We need a rest that holds a folded rotor arm of a spraying drone during transport. It sits on a level frame tube, 40 mm in diameter, which is your datum. A 4.1 mm rivet hole is drilled in the tube's outboard side, at the height of its axis; your rest is centred on it. The folded arm is a 35 mm tube. Where it passes, its axis lies 65 mm outboard of the frame tube's axis and 58.5 mm below it, about 5° off parallel. It swings in level from the outboard side, by hand, and must stay until pulled out.

A rubber liner, 3 mm thick and 12 mm wide, goes between your part and the arm. It wraps 212° of the arm and is open outboard.

Road jolts press up or down with about 100 N: 3 g on 1.9 kg at 665 mm from the arm's pivot, with your rest at 372 mm. Expect sun, mud and spray. The same part should serve left and right. Quantity: 40,000 a year.

The part has to reach from one tube to another and leave the snap to the rubber. I mould it in PA6-GF30 as a collar, a flat web and an open jaw.

The collar is 18 mm long with a 3.2 mm wall. Its bore is 0.35 mm over the frame tube, which leaves room for adhesive. One drilled 4.1 mm hole takes a rivet that fixes place and angle.

The jaw is 14 mm wide and covers 212°. Its own mouth is 39 mm, so the nylon never touches the arm. The lined mouth is 33.6 mm, so the rubber gives 1.4 mm as the 35 mm tube snaps in.

The web is 4.4 mm thick and 21 mm deep at its neck. The jaw's 3.6 mm lip is weaker: 100 N x 11 mm / 30 mm³ = 37 MPa at most, which this nylon carries.

Everything is symmetrical about the parting plane, so one mould serves both sides.

The model, in CadQuery:

```python
"""Arm hook. The origin lies on the axis of the frame tube (the beam), halfway along the collar; X points outboard, Y up and Z along the tube. Only the places of the hinge and the folded arm are worked out in the frame's own axes, with Y along the tube and Z up."""

from math import cos, radians, sin, tan
import cadquery as cq

DRAFT = 1
RIVET_HOLE = 4.1
TUBE_D = 35
SIDE_PIN_X = 205
SIDE_PIN_Y = 225
SWEEP = 19
RISE = 1
REAR_Z = 462  # the hinge pins' height
REAR_DIP = 3  # their slant
REAR_FOLD = 105  # the angle through which an arm folds
BEAM_X = 166
BEAM_Z = 500
BEAM_D = 40
BEAM_FIT = 0.35
SOCKET_T = 3.4
HOOK_Y = 146
LINER_T, LINER_ARC = 3, 212  # the rubber reaches past the tube's middle and holds a folded arm


def slope(angle):
    return tan(radians(angle))


def turned(profile, centre=(0, 0)):
    """Revolves a profile of (radius, height) about an upright axis."""
    return (
        cq.Workplane("XZ", origin=(*centre, 0))
        .polyline(profile)
        .close()
        .revolve(360, (0, 0, 0), (0, 1, 0))
    )


def folded_tube(y):
    """Where a folded arm passes a beam, from the beam's axis; y is measured toward the arm's own hinge."""
    place = cq.Plane(
        cq.Location((SIDE_PIN_X, SIDE_PIN_Y, REAR_Z))
        * cq.Location((0, 0, 0), (0, 0, 1), SWEEP)
        * cq.Location((0, 0, 0), (0, 1, 0), -RISE)
        * cq.Location((0, 0, 0), (1, 0, 0), REAR_DIP)
        * cq.Location((0, 0, 0), (0, 0, 1), -REAR_FOLD)
    )
    way = place.xDir
    point = place.origin + way * ((y - SIDE_PIN_Y) / way.y)
    return point.x - BEAM_X, point.z - BEAM_Z


def arm_rest(web, centre, drilled):
    """A collar on the beam, a web, and a wider jaw into which a folded arm snaps."""
    r, angles = TUBE_D / 2 + LINER_T, [radians(180 + LINER_ARC * k / 16) for k in range(-8, 9)]
    jaw = [
        (centre[0] + radius * cos(a), centre[1] + radius * sin(a))
        for radius, way in ((r + 3.6, 1), (r - 2, -1))
        for a in angles[::way]
    ]
    rest = (
        cq.Workplane("XY")
        .polyline(web)
        .close()
        .extrude(2.2, taper=DRAFT)
        .union(cq.Workplane("XY").polyline(jaw).close().extrude(7, taper=DRAFT))
    )
    rest = rest.union(rest.mirror("XY"))

    # A band round the tube, drafted both ways from its middle
    half = 9
    less = half * slope(DRAFT)
    outside = BEAM_D / 2 + SOCKET_T
    inside = (BEAM_D + BEAM_FIT) / 2
    rest = rest.union(
        turned([(0, -half), (outside - less, -half), (outside, 0), (outside - less, half), (0, half)])
    ).cut(
        turned([(0, -half), (inside + 0.7 * less, -half), (inside, 0), (inside + 0.7 * less, half), (0, half)])
    )

    rest = rest.cut(turned([(0, -8), (r + 0.12, -8), (r + 0.02, 0), (r + 0.12, 8), (0, 8)], centre))
    if drilled:
        rest = rest.cut(
            cq.Workplane("YZ", origin=(outside + 0.1, 0, 0))
            .circle(RIVET_HOLE / 2)
            .extrude(-(SOCKET_T + 1))
        )
    return rest


drilled = True

u, v = folded_tube(-HOOK_Y)

result = arm_rest(
    [(u - 30, v - 12), (u - 22, v - 20), (u - 8, v - 21), (u - 11, v + 19), (19, -8), (2, -19)],
    (u, v),
    drilled,
)
```
